Coolant and chips must be kept out of the front of a tool spindle's housing by a fixed part that holds a 20 x 28 x 5 mm shaft seal and surrounds a splash ring turning at up to 5,000 rpm. Depths run from the housing's front face: the housing has a 49 mm bore to 6.8 mm, an M34 x 1 thread to 13 mm and a 33 mm bore to a floor at 15 mm, where the 28 mm seat of a bearing begins; the splash ring measures 31.5 mm from 0.5 to 4.5 mm, 26 mm to 8 mm and 20 mm to 15 mm. An O-ring of 2 mm cord seals against the 49 mm bore, the bearing's outer ring must stay free to slide, so no tool thrust arrives here, and the yearly need is 300.

With no tool thrust to carry, this can be a plain screwed ring of C45, turned, bored and blackened. Its M34 x 1 thread draws a 31.8 mm nose onto the housing's floor. The head stops 0.3 mm short of its own floor, so only the nose seats.

Inside, bores of 32.3, 26.8 and 20.8 mm follow the splash ring with 0.4 mm of air. The head has only 0.2 mm of air all round in the 49 mm bore, so it can't shift far enough to touch the ring.

Behind these steps, a 28 mm seat 5.5 mm deep takes the seal and keeps it 0.5 mm off the bearing. The seat is as wide as the bearing, so the nose doesn't block the sliding outer ring.

The back of the head is turned down to 45.8 mm. That leaves 1.6 mm for the O-ring's 2 mm cord, a squeeze of a fifth. Two 4.5 mm holes take a pin wrench, as the face lies flush.

CAD program (OpenSCAD, mm):

```openscad
// Front retainer.

$fn = 96;

eps = 0.01;

EDGE = 0.5;  // chamfer on the back edge of the head
LEAD = 0.3;  // lead-ins of seats
SEAL_BORE = 20;
SEAL_D = 28;
SEAL_WIDTH = 5;
GLAND_DEPTH = 1.6;
GLAND_W = 2.6;
DRAW = 0.5;  // the seal's seat is so much deeper than the seal
SPLASH_D = 31.5;
SPLASH_WIDTH = 7.5;
SPLASH_SUNK = 0.5;
SPLASH_HUB_D = 26;
SPLASH_HUB_L = 3.5;
RETAINER_D = 48.6;
RETAINER_HEAD_T = 6.5;
RETAINER_PINS = [41, 4.5, 3];  // circle, diameter, depth
RETAINER_THREAD_D = 34;
RETAINER_THREAD_L = 5.5;
RETAINER_NOSE_D = 31.8;
RETAINER_NOSE_L = 3;
RETAINER_ROOM = [49, RETAINER_HEAD_T + 0.3];  // the head stays off this floor
RETAINER_GLAND_D = RETAINER_ROOM[0] - 2 * GLAND_DEPTH;
RETAINER_GLAND_AT = RETAINER_ROOM[1] - GLAND_W;
RELIEF_W = 1.5;  // at the end of each fine thread
RELIEF_DEPTH = 0.7;
RETAINER_L = RETAINER_HEAD_T + RETAINER_THREAD_L + RETAINER_NOSE_L;
LABYRINTH = 0.4;  // the gap round the splash ring
SEAL_SEAT_L = SEAL_WIDTH + DRAW;
SPLASH_ROOM_L = SPLASH_SUNK + SPLASH_WIDTH + LABYRINTH;


// Half section of the turned part: x is the radius, y the height.
module profile() {
    thread_end = RETAINER_HEAD_T + RETAINER_THREAD_L;
    hub_start = SPLASH_ROOM_L - SPLASH_HUB_L;
    seat_start = RETAINER_L - SEAL_SEAT_L;

    polygon([
        // outside, from the head to the nose
        [RETAINER_D / 2, 0],
        [RETAINER_D / 2, RETAINER_GLAND_AT],
        [RETAINER_GLAND_D / 2, RETAINER_GLAND_AT],
        [RETAINER_GLAND_D / 2, RETAINER_HEAD_T - EDGE],
        [RETAINER_GLAND_D / 2 - EDGE, RETAINER_HEAD_T],
        [RETAINER_THREAD_D / 2 - RELIEF_DEPTH, RETAINER_HEAD_T],
        [RETAINER_THREAD_D / 2 - RELIEF_DEPTH, RETAINER_HEAD_T + RELIEF_W],
        [RETAINER_THREAD_D / 2, RETAINER_HEAD_T + RELIEF_W],
        [RETAINER_THREAD_D / 2, thread_end],
        [RETAINER_NOSE_D / 2, thread_end],
        [RETAINER_NOSE_D / 2, RETAINER_L],
        // bores, from the seal seat back to the splash ring
        [SEAL_D / 2 + LEAD, RETAINER_L],
        [SEAL_D / 2, RETAINER_L - LEAD],
        [SEAL_D / 2, seat_start],
        [SEAL_BORE / 2 + LABYRINTH, seat_start],
        [SEAL_BORE / 2 + LABYRINTH, SPLASH_ROOM_L],
        [SPLASH_HUB_D / 2 + LABYRINTH, SPLASH_ROOM_L],
        [SPLASH_HUB_D / 2 + LABYRINTH, hub_start],
        [SPLASH_D / 2 + LABYRINTH, hub_start],
        [SPLASH_D / 2 + LABYRINTH, 0]
    ]);
}


// Two blind holes in the face at z = 0.
module pin_holes(circle_d, d, depth) {
    for (angle = [0, 180])
        rotate([0, 0, angle])
            translate([circle_d / 2, 0, -eps])
                cylinder(d = d, h = depth + eps);
}


difference() {
    rotate_extrude() profile();
    pin_holes(RETAINER_PINS[0], RETAINER_PINS[1], RETAINER_PINS[2]);
}
```
